Users tighten a laboratory clamp on its stand rod with this knob, by hand, to 1 N m. It sits permanently on a steel M6 screw: measured from the knob's front face, a plain 5.3 mm shank runs back to 4.5 mm, and a knurled head 8 mm across from there to 8.5 mm. The front face stops against a threaded boss 13 mm across, its hole countersunk to 6.6 mm, when no rod is in the clamp. It must bear wiping with detergent and 70% ethanol at up to 60 °C, and 50,000 are needed a year.

One newton metre by fingertip needs diameter: at 24.5 mm across, two opposed fingers push with 1,000 / 24.5 = 41 N each. Thirty-two small ribs round the rim keep wet fingers from slipping.

The knob is polypropylene, which ethanol doesn't harm, moulded straight over the screw's head. The plastic fills the knurl and closes under the head, so there is nothing to glue or fasten.

Only the rim has the full diameter. The hub below it is 13.5 mm across and leaves about 2.7 mm round the steel head; the back is dished 2 mm deep, which leaves 2 mm over it. So the walls stay fairly even and sink little. The mould parts under the rim, and ribs and hub taper away from that line. A 10 mm nose, 1.5 mm long, meets the boss. Taper and rounding leave its face 8.9 mm across, so it bears on a ring 1.1 mm wide round the countersink. A 7.6 mm nose would miss the boss's flat: its face would be 6.5 mm across, 0.1 mm less than the countersink, and only the rounded edge would land, on the countersink's rim, which would dent it.

The model, in CadQuery:

```python
"""Round knob."""

import math
import cadquery as cq

DRAFT = 1.5
SLOPE = math.tan(math.radians(DRAFT))
THREAD_ROOM = 0.08
KNURL_D = 8
KNURL_L = 4
KNOB_SEAT = 4.5
ROD_THREAD = 6
ROD_PITCH = 1
ROD_SCREW_L = 34
KNOB_D, KNOB_RIM, KNOB_HUB_D, KNOB_HUB, KNOB_DISH_D, KNOB_DISH, RIBS, RIB_D = 24.5, 5.2, 13.5, 7.3, 19.5, 2, 32, 1.6
KNOB_NOSE_D, KNOB_NOSE = 10, 1.5  # the face bears on the boss outside its countersink of 6.6


def blank_d(d, pitch):
    """The diameter on which a thread is rolled."""
    return d - 0.65 * pitch - THREAD_ROOM


def turned(outline):
    """A round body from its (radius, place along the axis) outline."""
    return cq.Workplane("XZ").polyline(outline).close().revolve(360, (0, 0, 0), (0, 1, 0))


def screw_head(d, pitch, seat):
    """Outline of a screw from its thread's end up; the knob's face is at 0."""
    r, head, top = blank_d(d, pitch) / 2, KNURL_D / 2, seat + KNURL_L
    return [(d / 2, 0), (r, 0), (r, seat - 0.3), (r + 0.3, seat), (head - 0.3, seat), (head, seat + 0.3), (head, top - 0.3), (head - 0.3, top), (0, top)]


def screw_tip(d, pitch, z):
    return [(0, z), (d / 2 - 0.7 * pitch, z), (d / 2, z + 0.7 * pitch)]


def make_rod_screw():
    return turned([*screw_tip(ROD_THREAD, ROD_PITCH, -ROD_SCREW_L), *screw_head(ROD_THREAD, ROD_PITCH, KNOB_SEAT)])


def round_knob_form():
    """The round knob with the screw's room filled."""
    rim, top, lean = KNOB_D / 2 - RIB_D / 2, KNOB_HUB + KNOB_RIM, KNOB_RIM * SLOPE
    rib = (
        turned([(0, KNOB_HUB), (RIB_D / 2, KNOB_HUB), (RIB_D / 2 - lean, top - 0.5), (0, top - 0.5)])
        .faces(">Z").edges().fillet(0.5)
    )
    ribs = (
        cq.Workplane("XY")
        .polarArray(rim, 0, 360, RIBS)
        .eachpoint(lambda loc: rib.val().moved(loc))
    )
    knob = (
        turned([(0, 0), (KNOB_NOSE_D / 2 - 0.2, 0), (KNOB_NOSE_D / 2, KNOB_NOSE), (KNOB_HUB_D / 2 - lean, KNOB_NOSE), (KNOB_HUB_D / 2, KNOB_HUB),
                (rim + lean, KNOB_HUB), (rim, top), (KNOB_DISH_D / 2, top), (KNOB_DISH_D / 2 - 0.4, top - KNOB_DISH), (0, top - KNOB_DISH)])
        .edges("%CIRCLE")
        .filter(lambda e: e.radius() < rim + lean / 2)
        .fillet(0.4)
    )
    return knob.union(ribs)


result = round_knob_form().cut(make_rod_screw())
```
